A magnetic bearing holds the shaft of a vacuum pump sideways. Its steel core has eight inward poles. Neighbouring poles work in pairs, as four magnets. Design the winding for one core.

- Poles: 12 mm wide and 28 mm high with parallel sides, spaced at 45°. They run from radius 41 mm inward to radius 24.4 mm, and carry 0.2 mm of insulation.
- The shaft's steel surface turns at radius 24 mm, 0.4 mm from the poles.
- One pair must pull at least 118 N at no more than 2 A, so that it can carry the whole rotor.
- Each pair is driven separately, so eight leads leave at the lower end.
- Room: 8 mm beyond each end face of the core.
- The core may reach 80 °C. It stands in dry nitrogen, and no oil or grease is allowed.
- Each pump has two such cores: 800 windings a year.

The pull sets the turns. I put 115 on each pole, so a pair at 2 A has 460 ampere-turns across two 0.4 mm gaps: 4πe-7 x 460 / 0.0008 = 0.72 T. Each 336 mm² pole then pulls 69 N. Two of them, 22.5° either side of the pull, give about 128 N.

The coils are wound on the poles from 0.53 mm enamelled copper wire and impregnated with epoxy, which bonds them to the core.

Each coil is 4.6 mm thick and runs from radius 27 to 38.5 mm. At its inner end it clears its neighbour by 0.7 mm. Its outer corners reach radius 40, 1 mm short of the core. That section is 53 mm², and the copper takes 115 x 0.22 = 25 mm², a fill a slot winding can reach.

The links and tails are laced into a ring at each end. The rings stop 6 mm beyond the core, inside the 8 mm allowed.

The part in CadQuery (millimetres):

```python
"""Radial winding. A coil on each pole, and the laced rings of their links and tails"""

import cadquery as cq

RADIAL_H = 28
POLES = 8
POLE_W = 12
COIL_BUILD = 4.8
LINER = 0.2


def band(r0, r1, z0, z1):
    return cq.Workplane("XY", origin=(0, 0, z0)).circle(r1).circle(r0).extrude(z1 - z0)


coil = (
    cq.Workplane("YZ", origin=(27, 0, RADIAL_H / 2))
    .rect(POLE_W + 2 * COIL_BUILD, RADIAL_H + 2 * COIL_BUILD)
    .extrude(11.5)
    .edges("|X")
    .fillet(COIL_BUILD)
    .faces(">X")
    .workplane()
    .rect(POLE_W + 2 * LINER, RADIAL_H + 2 * LINER)
    .cutThruAll()
)

piece = band(35, 38, -6, -1).union(band(35, 38, RADIAL_H + 1, RADIAL_H + 6))
for i in range(POLES):
    piece = piece.union(coil.rotate((0, 0, 0), (0, 0, 1), (180 + 360 * i) / POLES))

result = piece
```
